A drone's arm folds down at a hinge. A hand lever on top must hold the raised arm shut; lift carries the flight load, not this lever.

Datum: the lever's own 6 mm pivot pin, x outward along the arm, z up.

- Catch pin: 6 mm, at x = 28, z = 0 with the joint closed.
- Both pins sit between ears 11.4 mm apart, which are 24 mm wide over all and rise 6.5 mm over the pins. The pins' heads, 11 mm across and 2 mm thick, lie outside the ears on the −y side. The hinge's top face lies at z = −11.
- The lever swings up 90° to free the arm and stops at both ends.
- A sprung 3 mm plunger on the +y side, 8.5 mm above the pivot, enters the lever's flank by 3.5 mm and must keep it from shaking open. Its ear rises 15 mm over the pivot.
- Pull on the catch pin: 100 N from the arm's weight, 300 N in a landing jolt.
- It must take up scatter in the pins' spacing and work with a gloved hand.
- Propeller blades pass 35 mm above the pivot.
- Dust and spray. 800 a year.

A plain hook would rattle or fail to reach as the pins' spacing varies, so this one wedges. Its face is an arc centred 2.4 mm below the pivot. At 28 mm that makes a slope of about 5°, which holds by friction. The hook bites 6° before the lever's stop and can draw 2.4 × sin 6° = 0.25 mm further.

The plunger's hole is 4.8 mm wide for a 3 mm pin. That play allows about 6° each way, so the lever may settle where it bites, yet cannot pass 12°. The hook lets go at 18°.

The body is 11 mm wide, to run between the ears. At 300 N the hook bends at under 30 MPa, so 6061-T6 is ample. It is milled and anodised.

The handle is 58 mm long and 12 mm wide, swept 45° to the side away from the plunger's knob. Its top is 13 mm over the pivot at the lever's stop, 17 mm where the hook bites and 21 mm at 12°, still well below the blades at 35 mm.

The part in FreeCAD (millimetres):

```python
"""Latch. About its pin. The hook's face is an eccentric arc: it bites on the catch pin 6 degrees before the foot's stop and draws 0.25 mm further, on a
self-locking slope of 5 degrees. The plunger drops into the hole in its flank and keeps it under 12 degrees; the hook lets go at 18."""

import math
import FreeCAD as App
import Part
from FreeCAD import Vector

LEAD_IN = 0.5
HINGE_W = 46
PIN_PLAY = 0.05
LATCH_X = -14
LATCH_Z = 34
CATCH_X = 14
LATCH_PIN_D = 6
EAR_R = 6.5
LATCH_W = 11
LATCH_TOP = 13
LATCH_NOSE = 40
LATCH_HOOK = 10
HOOK_FACE = 8.5
LATCH_SHUT, WEDGE_OFF = 6, 2.4                # the lift at which the hook bites, and how far its arc's centre lies under the pin
SAFETY_R = 8.5
SAFETY_HOLE = 4.8
SAFETY_IN = 3.5
HANDLE_L, HANDLE_W, HANDLE_T, HANDLE_SWEEP, HANDLE_STEP = 58, 12, 9.5, 45, 19       # it thickens beyond the way of the pin's head


def sin(angle):
    return math.sin(math.radians(angle))


def cos(angle):
    return math.cos(math.radians(angle))


def drilled(d, depth):
    """What a drill leaves, from z = 0 down, with its point."""
    hole = Part.makeCylinder(d / 2, depth, Vector(0, 0, 0), Vector(0, 0, -1))
    point = Part.makeCone(d / 2, 0, 0.3 * d, Vector(0, 0, -depth), Vector(0, 0, -1))
    return hole.fuse(point)


def facing(origin, z_dir):
    return App.Placement(Vector(*origin), App.Rotation(Vector(0, 0, 1), Vector(*z_dir)))


HINGE_HALF = HINGE_W / 2


def socket_bore(d, depth):
    """A pin's bore from z = 0 down, with its lead-in."""
    mouth = Part.makeCone(d / 2 + LEAD_IN, d / 2, LEAD_IN, Vector(0, 0, 0), Vector(0, 0, -1))
    bore = Part.makeCylinder(d / 2, depth - LEAD_IN, Vector(0, 0, -LEAD_IN), Vector(0, 0, -1))
    return mouth.fuse(bore)


def cross_bore(x, y, z, d):
    """A hole that is reamed in line, from a chamfered mouth at y to the far side."""
    return socket_bore(d, 2 * abs(y)).transformed(facing((x, y, z), (0, y, 0)).toMatrix())


SAFETY_AT, SAFETY_DEEP = (SAFETY_R * sin(LATCH_SHUT), SAFETY_R * cos(LATCH_SHUT)), SAFETY_IN + 1

down, span, under = LATCH_Z - HINGE_HALF, CATCH_X - LATCH_X, LATCH_TOP - HANDLE_T
wedge = math.hypot(span * cos(LATCH_SHUT), span * sin(LATCH_SHUT) - WEDGE_OFF) + (LATCH_PIN_D - PIN_PLAY) / 2
throat, lip = [(math.sqrt(wedge ** 2 - (z + WEDGE_OFF) ** 2), z) for z in (under, -HOOK_FACE)]

# side profile with the hook
corners = [lip, (lip[0] + 1, -LATCH_HOOK), (LATCH_NOSE - 3, -LATCH_HOOK), (LATCH_NOSE, 0), (LATCH_NOSE, LATCH_TOP), (-down, LATCH_TOP), (-down, 0),
           (-6, -8), (4, -down), (9, -down), (13, under), throat]
side = [Vector(x, -LATCH_W / 2, z) for x, z in corners]
hook_face = Part.Arc(side[-1], Vector(wedge, -LATCH_W / 2, -WEDGE_OFF), side[0]).toShape()
outline = Part.Wire(Part.makePolygon(side).Edges + [hook_face])
latch = Part.Face(outline).extrude(Vector(0, LATCH_W, 0))
for corner, radius in (((13, under), 4), (throat, 3.1), ((-6, -8), 6), ((-down, 0), 6), ((LATCH_NOSE, 0), 6)):
    middle = Vector(corner[0], 0, corner[1])
    latch = latch.makeFillet(radius, [e for e in latch.Edges if e.CenterOfMass.distanceToPoint(middle) < 0.01])

# handle, from within the latch to its round end
reach, half = HANDLE_L - HANDLE_W, HANDLE_W / 2
straight = Part.makePolygon([Vector(reach, half, 0), Vector(0, half, 0), Vector(0, -half, 0), Vector(reach, -half, 0)])
end = Part.Arc(Vector(reach, -half, 0), Vector(reach + half, 0, 0), Vector(reach, half, 0)).toShape()
handle = Part.Face(Part.Wire(straight.Edges + [end]))
handle.Placement = App.Placement(Vector(-4.5, 0, LATCH_TOP), App.Rotation(Vector(0, 0, 1), -HANDLE_SWEEP))

# thin root, with its corners to the latch's flank rounded
root_t = LATCH_TOP - EAR_R - 1
plan = Part.makeBox(down + LATCH_NOSE, LATCH_W, root_t, Vector(-down, -LATCH_W / 2, LATCH_TOP - root_t))
plan = plan.fuse(handle.extrude(Vector(0, 0, -root_t))).removeSplitter()
plan = plan.makeFillet(3.2, [e for e in plan.Edges if e.BoundBox.ZLength > 1
                             and abs(e.CenterOfMass.y + LATCH_W / 2) < 0.01 and abs(e.CenterOfMass.x) < 10])

# thick grip beyond the step
grip = handle.extrude(Vector(0, 0, -HANDLE_T))
grip = grip.cut(Part.makeBox(4 * LATCH_NOSE, LATCH_NOSE, HANDLE_T + 2, Vector(-2 * LATCH_NOSE, -HANDLE_STEP, under - 1)))

latch = latch.fuse(plan).fuse(grip).removeSplitter()
latch = latch.cut(cross_bore(0, LATCH_W / 2, 0, LATCH_PIN_D))
safety = facing((SAFETY_AT[0], LATCH_W / 2, SAFETY_AT[1]), (0, 1, 0))
latch = latch.cut(drilled(SAFETY_HOLE, SAFETY_DEEP).transformed(safety.toMatrix()))

result = latch
Part.show(result)
```
